- Hangs a distance radar under the front edge of a drone, looking forward at the wall.
- Datum: the point on the floor plate's underside straight above the radar's side threads.
- Plate: two M3 nuts, 18 mm to left and right and 12 mm behind the datum.
- Radar: 75 g, 54 mm wide and 24 deep, with an M3 thread in each side, on a common axis 13 mm below the plate. The body reaches 6 mm above that axis and 40 below.
- The radar's tilt must be adjustable when it is fitted.
- Loads: 3 g in flight, about 2.2 N, with rotor vibration and spray.
- 150 a year.

A U-shaped strap reaches both side threads and leaves the radar's face open. It is cut from 2 mm 5052-H32 sheet, which takes a bend with a 2 mm inside radius, and folded twice. The load is only 2.2 N, so handling and vibration matter more than strength.

The legs stand 54 mm apart inside, to fit the radar. They run 20 mm down, leaving 7 mm of metal below the centre of the side holes. One screw a side makes a pivot, so the radar is tilted and then clamped.

The strap is 28 mm deep: 10 ahead of the pivot and 18 behind, to take in the two plate screws. Their heads sit in the 5 mm between the strap and the radar's top.

CAD program (FreeCAD, mm):

```python
"""Radar yoke."""

import FreeCAD as App
import Part
from FreeCAD import Vector

X, Z = Vector(1, 0, 0), Vector(0, 0, 1)
CLEAR = {3: 3.4, 4: 4.5, 5: 5.5, 6: 6.6, 8: 8.5, 12: 12.5}
RADAR = (54, 24, 46)
RADAR_DROP = 13
YOKE_T = 2
YOKE_SCREW = (18, 12)
YOKE_H, YOKE_Y = RADAR_DROP + 7, (-10, 18)


def hole(at, way, d, depth):
    return Part.makeCylinder(d / 2, depth, at, way)


def cross_hole(at, way, d):
    """Right through, on both sides of the point."""
    return hole(at - way * 40, way, d, 80)


def rounded_block(half_width, top, radius):
    """A block from the yoke's foot up to top, with its two long top edges rounded."""
    block = Part.makeBox(2 * half_width, YOKE_Y[1] - YOKE_Y[0], YOKE_H + top,
                         Vector(-half_width, YOKE_Y[0], -YOKE_H))
    edges = [e for e in block.Edges
             if abs(e.CenterOfMass.x) > half_width - 0.01 and e.CenterOfMass.z > top - 0.01]
    return block.makeFillet(radius, edges)


half, t = RADAR[0] / 2, YOKE_T
part = rounded_block(half + t, 0, 2 * t).cut(rounded_block(half, -t, t))
for side in (1, -1):
    part = part.cut(hole(Vector(side * YOKE_SCREW[0], YOKE_SCREW[1], 0), -Z, CLEAR[3], t))
part = part.cut(cross_hole(Z * -RADAR_DROP, X, CLEAR[3]))

result = part.removeSplitter()
Part.show(result)
```
